Right wall of the robot's hull; it carries track rollers and a sliding drive unit. Datum: front wheel axis, y rearward, z up.

- Bulkhead: M3 threads at y 114.5, z −38, −17, 4, 25, 46.
- Folded floor: z −56, a 35 x 35 heel, rear wall at y 546. M3 screws enter at y 176, 291, 395, 480; 24 mm up the heel; and at z 22, 53 behind. Deck at z 66.
- Cross members: M3 at y 258, 358, z −51.5, −42.5.
- Six roller pins: 9 mm spigots at y 138, 240, 342, z ±49.15. Each may carry 324 N, 34 mm outboard.
- Drive: 20 mm axle sleeve at y 480, sliding ±5. M6 clamps 41 behind it at z ±14, and 44 ahead at z 0.
- Blocks: M4 pairs 14 apart, lengthwise at y 201, 497, z 58.5; upright at y 540, z 0.

Save weight. Ten a year.

The outline follows floor, heel, rear wall and deck, and starts at y = 110.5 to lap past the bulkhead's screws. It is laser-cut from 5 mm 6061-T6, thick enough for M3 threads in its edges.

A loaded roller puts 324 N × 34 mm = 11 N m into the plate. Full thickness is needed there, but not between the rollers. Three pockets, 86 mm high, are milled from the inside down to 1.7 mm and save about 150 g. The lands between them, in line with the rollers, are 34 mm wide: 11,000 / (34 × 5² / 6) = 78 MPa, well within this alloy.

The drive unit slides in slots with 10 mm between end centres: one 23 mm wide for the axle sleeve and three 6.6 mm wide for the clamps. The plate stays full thickness round them, since the unit is clamped against it.

Seats, holes and edge threads are made in a jig.

CAD program (build123d, mm):

```python
"""Right side plate."""

import math
from build123d import *

RIGHT, LEFT = SIDES = (1, -1)
PITCH = {2: 0.4, 3: 0.5, 4: 0.7, 5: 0.8, 6: 1, 8: 1.25, 16: 1.5}  # metric threads
CLEAR = {2: 2.4, 3: 3.4, 4: 4.5, 5: 5.5, 6: 6.6, 8: 9}  # ISO 273 clearance holes
FLOOR_T = 2
PLATE = 5
MAIN_SPAN, NOSE_SPAN = 480, 190
WHEEL_D = 156.3
TOOTH_H = 5
ROLLER_D = 48
PIN_SEAT = 9
ROLLER_YS = (138, 240, 342)
ROLLER_Z = WHEEL_D / 2 - TOOTH_H - ROLLER_D / 2
FLOOR_Z, DECK_Z = -56, 66  # inner faces
STEP_Y = 112
REAR_Y = MAIN_SPAN + 66
HEEL = 35
SIDE_Y = STEP_Y - 1.5  # the side plates lap past the bulkhead, which leaves metal beside their screws
HULL_SIDE = [(SIDE_Y, FLOOR_Z), (REAR_Y - HEEL, FLOOR_Z), (REAR_Y, FLOOR_Z + HEEL), (REAR_Y, DECK_Z), (SIDE_Y, DECK_Z)]
JOINT_ZS = (-38, -17, 4, 25, 46)  # screws that join the walls
FLOOR_SIDE_YS = (176, 291, 395, 480)
SIDE_POCKETS, SIDE_POCKET_Z, POCKET_FLOOR, POCKET_R = ((155, 223), (257, 325), (359, 420)), (-38, 48), 1.7, 8  # inside the side plates, from y to y
RIB_END_SCREWS = (4.5, 13.5)
DECK_YS = (201, 497)
BLOCK_H = 15
BLOCK_HOLES = 14
CLAMPS = ((41, -14), (41, 14), (-44, 0))  # a key reaches them through the windows of the wheel
TRAVEL = 10  # of each tensioner
JACK_BLOCK = 12
BOARD_AT = (0, 308)
BOARD_HOLES = (210, 100)
TOP = (Align.CENTER, Align.CENTER, Align.MAX)
X = Vector(1, 0, 0)
Z = Vector(0, 0, 1)


def polar(radius, angle):
    return radius * math.cos(math.radians(angle)), radius * math.sin(math.radians(angle))


def facing(point, way):
    """A place whose z points the given way."""
    return Location(Plane(point, z_dir=way))


def out(side, x, y=0, z=0, turn=0):
    """A place on one side whose z points outward, and whose x is turned from the rear toward the top."""
    return Location(Plane((side * x, y, z), (0, *polar(1, turn)), (side, 0, 0)))


def on_edge(a, b, steps, xs=(0,), lift=0):
    """Places along the edge from a to b of an anticlockwise side outline, pointing out of it."""
    along = Vector(0, b[0] - a[0], b[1] - a[1]).normalized()
    normal = along.cross(X)
    return [facing(Vector(x, *a) + along * step + normal * lift, normal) for x in xs for step in steps]


def drilled(places, d, depth):
    """Plain holes that go in against each place's z."""
    with Locations(*places):
        Cylinder(d / 2, depth, align=TOP, mode=Mode.SUBTRACT)


def tapped(places, d, depth):
    """Blind tapped holes: the thread, and three pitches of core hole with the drill's point below it."""
    core, deep = (d - PITCH[d]) / 2, depth + 3 * PITCH[d]
    with BuildSketch(Plane.XZ, mode=Mode.PRIVATE) as section:
        Polygon((0, 0), (d / 2, 0), (d / 2, -depth), (core, -depth), (core, -deep), (0, -deep - 0.6 * core), align=None)
    hole = Solid.revolve(section.sketch.face(), 360, Axis.Z)
    with Locations(*places):
        add(hole, mode=Mode.SUBTRACT)


BULKHEAD_MID = STEP_Y + PLATE / 2
BLOCK_Z = DECK_Z - BLOCK_H / 2
both = lambda x: (x, -x)
rib_ys = [BOARD_AT[1] + y for y in both(BOARD_HOLES[1] / 2)]
roller_points, front_roller_points = ([(y, z) for y in ys for z in both(ROLLER_Z)] for ys in (ROLLER_YS, [-NOSE_SPAN / 2]))


def rear_screws(xs, lift=0):
    return on_edge(*HULL_SIDE[1:3], (24,), xs, lift) + on_edge(*HULL_SIDE[2:4], (43, 74), xs, lift)


def rib_screws(side, x):
    return [out(side, x, y, FLOOR_Z + z) for y in rib_ys for z in RIB_END_SCREWS]


def below(points, z):
    return [facing((x, y, z), -Z) for x, y in points]


low, high = SIDE_POCKET_Z
with BuildPart() as plate:
    with BuildSketch(Plane.YZ) as outline:
        Polygon(*HULL_SIDE, align=None)
        fillet([outline.vertices().sort_by_distance(corner)[0] for corner in HULL_SIDE[1:3]], FLOOR_T + 0.5)
        with Locations((MAIN_SPAN, 0)):  # the drive unit slides in these slots to tension the track
            SlotCenterToCenter(TRAVEL, 23, mode=Mode.SUBTRACT)
            with Locations(*CLAMPS):
                SlotCenterToCenter(TRAVEL, CLEAR[6], mode=Mode.SUBTRACT)
    extrude(amount=PLATE / 2, both=True)
    with BuildSketch(Plane.YZ.offset(-PLATE / 2)):
        for start, end in SIDE_POCKETS:
            with Locations((start, low)):
                RectangleRounded(end - start, high - low, POCKET_R, align=Align.MIN)
    extrude(amount=PLATE - POCKET_FLOOR, mode=Mode.SUBTRACT)
    drilled([out(RIGHT, PLATE / 2, y, z) for y, z in roller_points], PIN_SEAT, PLATE)
    drilled([out(RIGHT, PLATE / 2, BULKHEAD_MID, z) for z in JOINT_ZS] + rib_screws(RIGHT, PLATE / 2), CLEAR[3], PLATE)
    drilled([out(RIGHT, PLATE / 2, y + dy, BLOCK_Z) for y in DECK_YS for dy in both(BLOCK_HOLES / 2)], CLEAR[4], PLATE)
    drilled([out(RIGHT, PLATE / 2, REAR_Y - JACK_BLOCK / 2, z) for z in both(BLOCK_HOLES / 2)], CLEAR[4], PLATE)
    tapped(below([(0, y) for y in FLOOR_SIDE_YS], FLOOR_Z) + rear_screws((0,)), 3, 8)

result = plate.part
```
